A water probe must sit in the flow without standing out from a vehicle's nose. Design the recess that holds it in the port shoulder.

Coordinates: X from the nose tip, Y to starboard, Z up from the axis.

- Recess in plan (X, Y): (690, −219), (726, −115), (793, −115), (835, −252); flat floor at Z 232, open outward to port.
- Skin: 6 thick, a body of revolution about the X axis; its profile is an arc of radius 2,447 centred at X 1,163, 2,082 beyond the axis. Its opening follows the plan, 4.4 mm outside it.
- Probe: Ø58 × 150, lying along X at Y −146, Z 260, its front face at X 742. An M5 thread, 14 deep, in its underside at X 765 takes a 25 mm long screw.
- Outside flush with the skin, with no screws through it.
- Flooded on both sides.
- 6 a year.

At six a year, a shape with a sloping rim, an angled plan and a round cradle isn't worth a mould. It is printed in PA12 powder, which needs no tools or supports, and painted.

The walls are 4 mm and leave 0.4 mm of play in the skin's opening. Their top edges follow the nose's surface, so the rim ends flush. A 4 mm lip spreads under the skin, nearly 14 mm past the opening, with 0.15 mm left for glue. The tub goes in from inside and is bonded, so no screw shows.

The base is 14 mm thick, from Z 218 to 232. The M5 screw comes up through it and still has about 12 mm in the probe. A Ø58.6 bore passes through the aft wall and dips 1 mm into the floor, so the probe slides in from behind and lies in a shallow cradle. Towards port the floor runs out to the skin's surface, so water sweeps across and drains.

CAD program (FreeCAD, mm):

```python
"""Shoulder pocket. A tub that is bonded in from inside, flush with the port nose shell."""

import math
import FreeCAD as App
import Part
from FreeCAD import Vector

SKIN_R = 365
SKIN_WALL = 6
NOSE_TIP_R, NOSE_TIP_SLOPE, NOSE_BLEND_R, OGIVE_SLOPE = 80, 50, 320, 25
POCKET_PLAN = [(690, -219), (726, -115), (793, -115), (835, -252)]
POCKET_FLOOR_Z = 232
POCKET_BASE_Z = 218
POCKET_WALL = 4
POCKET_LAP = 14
POCKET_GLUE = 0.15
PROBE_AT, PROBE_D, PROBE_L, PROBE_SCREW_X = (742, -146, 260), 58, 150, 765
HULL_X = (1382, 3228)
SEAM_AT = 22
SEAM_X = (HULL_X[0] + SEAM_AT, HULL_X[1] - SEAM_AT)
CLEARANCE = {3: 3.4, 5: 5.5, 6: 6.6, 8: 9, 10: 11}
AFT = Vector(1, 0, 0)
FORE = Vector(-1, 0, 0)
ABOVE = Vector(0, 0, 1)
BELOW = Vector(0, 0, -1)


def cos(degrees):
    return math.cos(math.radians(degrees))


def hole(d, depth, point, axis):
    """A drill that enters at point, against axis."""
    return Part.makeCylinder(d / 2, depth + 1, point + axis, axis * -1)


def offset_polygon(points, by):
    """A convex polygon whose corners run clockwise, grown all round."""
    points = [Vector(x, y, 0) for x, y in points]
    ways = [(b - a).normalize() for a, b in zip(points, points[1:] + points[:1])]
    outs = [Vector(-w.y, w.x, 0) for w in ways]
    return [p + (a + b) * (by / (1 + a.dot(b))) for p, a, b in zip(points, outs[-1:] + outs, outs)]


def rounded_polygon(points, r, z):
    """A level face at height z, a convex polygon with rounded corners."""
    points = [Vector(p.x, p.y, z) for p in points]
    arcs = []
    for before, p, after in zip(points[-1:] + points[:-1], points, points[1:] + points[:1]):
        u = (before - p).normalize()
        v = (after - p).normalize()
        half = u.getAngle(v) / 2
        reach = r / math.tan(half)
        middle = p + (u + v).normalize() * (r / math.sin(half) - r)
        arcs.append((p + u * reach, middle, p + v * reach))
    edges = []
    for arc, following in zip(arcs, arcs[1:] + arcs[:1]):
        edges.append(Part.Arc(*arc).toShape())
        edges.append(Part.makeLine(arc[2], following[0]))
    return Part.Face(Part.Wire(edges))


OGIVE_RISE = NOSE_TIP_R * cos(NOSE_TIP_SLOPE) + NOSE_BLEND_R * (cos(OGIVE_SLOPE) - cos(NOSE_TIP_SLOPE))
OGIVE_R = (SKIN_R - OGIVE_RISE) / (1 - cos(OGIVE_SLOPE))


def nose_line(depth, end_x):
    """The nose's outline that far under the paint: three tangent arcs and a straight."""
    def normal(slope):
        return Vector(-cos(90 - slope), 0, cos(slope))

    edges = []
    start = Vector(depth, 0, 0)
    for radius, first, last in (
        (NOSE_TIP_R, 90, NOSE_TIP_SLOPE),
        (NOSE_BLEND_R, NOSE_TIP_SLOPE, OGIVE_SLOPE),
        (OGIVE_R, OGIVE_SLOPE, 0),
    ):
        r = radius - depth
        centre = start - normal(first) * r
        end = centre + normal(last) * r
        edges.append(Part.Arc(start, centre + normal((first + last) / 2) * r, end).toShape())
        start = end
    edges.append(Part.makeLine(start, Vector(end_x, 0, SKIN_R - depth)))
    return edges


def nose_band(outer, inner):
    """The section of the nose between two depths."""
    edges = nose_line(outer, SEAM_X[0])
    edges.append(Part.makeLine(Vector(SEAM_X[0], 0, SKIN_R - outer), Vector(SEAM_X[0], 0, SKIN_R - inner)))
    edges += nose_line(inner, SEAM_X[0])[::-1]
    edges.append(Part.makeLine(Vector(inner, 0, 0), Vector(outer, 0, 0)))
    return Part.Face(Part.Wire(edges))


def nose_section():
    """All that lies inside the nose's paint."""
    edges = nose_line(0, SEAM_X[0])
    edges.append(Part.makeLine(Vector(SEAM_X[0], 0, SKIN_R), Vector(SEAM_X[0], 0, 0)))
    edges.append(Part.makeLine(Vector(SEAM_X[0], 0, 0), Vector(0, 0, 0)))
    return Part.Face(Part.Wire(edges))


def pocket_window(play, z):
    return rounded_polygon(offset_polygon(POCKET_PLAN, POCKET_WALL + play)[::-1], 7 + play, z)


def under(outer, inner):
    return nose_band(outer, inner).revolve(Vector(0, 0, 0), AFT, 90)


(x0, y0), (x1, y1), (x2, y2), (x3, y3) = POCKET_PLAN
lap = pocket_window(POCKET_LAP, 0).extrude(ABOVE * SKIN_R)
lap = lap.common(under(SKIN_WALL + POCKET_GLUE, SKIN_WALL + POCKET_GLUE + POCKET_WALL))

pocket = pocket_window(0, POCKET_BASE_Z).extrude(ABOVE * SKIN_R)
pocket = pocket.common(nose_section().revolve(Vector(0, 0, 0), AFT, 90))
pocket = pocket.fuse(lap).removeSplitter()
room = [
    Vector(2 * x3 - x2, 2 * y3 - y2, 0),
    Vector(x2, y2, 0),
    Vector(x1, y1, 0),
    Vector(2 * x0 - x1, 2 * y0 - y1, 0),
]
pocket = pocket.cut(rounded_polygon(room, 3, POCKET_FLOOR_Z).extrude(ABOVE * SKIN_R))
pocket = pocket.cut(hole(PROBE_D + 0.6, PROBE_L, Vector(*PROBE_AT) + Vector(0, 0, 0.3), FORE))
pocket = pocket.cut(hole(CLEARANCE[5], 20, Vector(PROBE_SCREW_X, PROBE_AT[1], POCKET_BASE_Z), BELOW))

result = pocket.removeSplitter()
Part.show(result)
```
